This spring throws a drive tray's handle open once its latch lets go.
- Datum: the handle's pivot axis, at the tray's mid-height; x right, y rearward, handle shut. Opening turns the handle 50° clockwise from above.
- It goes round a 4.0 mm sleeve, between a floor 5.8 below mid-height and a hub 3.0 below it. The nearest part of the handle's hook is 2.86 from the axis.
- The handle's flat back is at y = −3.0. At the spring's level it is cut away beyond x = 7.4.
- The fixed housing offers a web with its front edge at y = 3.0, from x = 8.6 to 9.7.
- Torque: at least 1.5 N·mm fully open, at most 8 N·mm shut, so that closing stays light.
- Indoor air, no lubrication. Yearly need: 200,000.

With 2.8 mm of height and under 0.9 mm between sleeve and hook, only a fine wire fits: 0.4 mm stainless spring wire in about 3.5 turns on a mean diameter of 4.7. Shut, the coil clears the sleeve by 0.15 and the hook by 0.3. Closing winds it tighter, so the shut position is the one that must clear the sleeve.

A pitch of 0.45 leaves 0.05 between turns, so they do not rub, and the body is only 2.0 high.

The legs bend too: 6 mm of one and 9.5 of the other, up to the web, count as (6 + 9.5) / (3π × 4.7) = 0.35 turn. The rate is 193,000 × 0.4⁴ / (64 × 4.7 × 3.85) = 4.3 N·mm per radian. Coiled with 25° of preload, it gives 1.9 N·mm open and 5.6 shut, at 32 × 5.6 / (π × 0.4³) = 890 MPa, which hard spring wire carries.

Both legs point right. The handle's leg is 6 long and ends before the back is cut away. The other is 11 long, to pass the housing's web with some to spare.

The part in FreeCAD (millimetres):

```python
"""Handle spring, drawn wound up, as it stands with the handle shut.

Free, as it is coiled, its legs stand 75 degrees further apart, in about 3.3 turns on a mean diameter of 5.0.
The origin is on the pivot axis, 5.2 below the tray's mid-height.
"""

import math

import FreeCAD as App
import Part
from FreeCAD import Vector

COIL_WIRE = 0.4
COIL_R = 2.35
COIL_PITCH = 0.45
COIL_LEGS, COIL_SPLAY = (6, 11), (4.3, 2.7)
COIL_TURN = 3.5 * 360 - sum(COIL_SPLAY)


def polar(length, angle):
    """Vector in the XY plane, by length and angle in degrees."""
    a = math.radians(angle)
    return Vector(length * math.cos(a), length * math.sin(a), 0)


def coil_path():
    """Middle line of the torsion spring: the handle's leg, the coils, the housing's leg."""
    helix = Part.makeHelix(COIL_PITCH, COIL_PITCH * COIL_TURN / 360, COIL_R, 0, True)
    helix.rotate(Vector(0, 0, 0), Vector(0, 0, 1), -90 - COIL_SPLAY[0])
    coils = helix.Edges[0]
    start, end = coils.Vertexes[0].Point, coils.Vertexes[-1].Point
    return Part.Wire([
        Part.makeLine(start + polar(COIL_LEGS[0], -COIL_SPLAY[0]), start),
        coils,
        Part.makeLine(end, end + polar(COIL_LEGS[1], COIL_SPLAY[1])),
    ])


path = coil_path()
leg = path.Edges[0]
circle = Part.Circle(leg.valueAt(leg.FirstParameter), leg.tangentAt(leg.FirstParameter), COIL_WIRE / 2)
profile = Part.Wire([circle.toShape()])
spring = path.makePipeShell([profile], True, False, 0)

result = spring
Part.show(result)
```
